Inside a hollow crane rail, each axle carries two wheels, one on either side of an upright steel plate 9.53 mm thick. The axle stands still in a reamed 20 mm hole in that plate and must neither turn nor creep sideways. The wheels run on 15 × 32 × 9 mm ball bearings whose middles lie 24 mm from the plate's mid-plane. The worst wheel load is 1,250 N. The rail's side walls are 81 mm apart. We need 3,000 a year.

Strength is easy here. At the groove beside the plate, 1,250 N on a 19 mm lever gives 23.8 N m on a 19 mm core, or 35 MPa. The steps serve location.

The middle is 20.04 mm, a press fit in the hole. A 24 mm collar stops it on one face of the plate, and a circlip groove just past the other face keeps it from working out. From there the shaft is 18 mm, which makes a shoulder for each bearing's inner ring. The 15 mm seats start 19.5 mm from the mid-plane, and a groove for a 15 mm circlip closes each bearing in.

The total length is 64 mm, so the ends stay well clear of the rail's walls. C45 bar is turned with each end in a collet in turn, then blackened, which hardly changes the fits.

CAD program (CadQuery, mm):

```python
"""Axle."""

import cadquery as cq

PLATE = 9.53
WHEEL_MID = 24
WHEEL_BEARING = (15, 32, 9)
AXLE_D = 20
AXLE_END = 32

bore, _, width = WHEEL_BEARING
seat, clip = WHEEL_MID - width / 2, WHEEL_MID + width / 2
edge = 0.5  # lead-in on each edge that stands out

journal = bore / 2
groove = 14.3 / 2
shoulder = 18 / 2
press = (AXLE_D + 0.04) / 2
relief = 19 / 2
collar = 24 / 2

# Half the section: (radius, z)
# DIN 471 grooves; the middle is pressed into the plate up to the collar
section = [
    (0, -AXLE_END),
    (journal - edge, -AXLE_END),
    (journal, -AXLE_END + edge),
    (journal, -clip - 1.1),
    (groove, -clip - 1.1),
    (groove, -clip),
    (journal, -clip),
    (journal, -seat),
    (shoulder - edge, -seat),
    (shoulder, -seat + edge),
    (shoulder, -PLATE / 2 - 4),
    (press - edge, -PLATE / 2 - 4),
    (press, -PLATE / 2 - 4 + edge),
    (press, -PLATE / 2 - 1.5),
    (relief, -PLATE / 2 - 1.5),
    (relief, -PLATE / 2 - 0.2),
    (press, -PLATE / 2 - 0.2),
    (press, PLATE / 2),
    (collar - edge, PLATE / 2),
    (collar, PLATE / 2 + edge),
    (collar, PLATE / 2 + 4 - edge),
    (collar - edge, PLATE / 2 + 4),
    (shoulder, PLATE / 2 + 4),
    (shoulder, seat - edge),
    (shoulder - edge, seat),
    (journal, seat),
    (journal, clip),
    (groove, clip),
    (groove, clip + 1.1),
    (journal, clip + 1.1),
    (journal, AXLE_END - edge),
    (journal - edge, AXLE_END),
    (0, AXLE_END),
]

axle = cq.Workplane("XZ").polyline(section).close().revolve(360, (0, 0, 0), (0, 1, 0))

result = axle
```
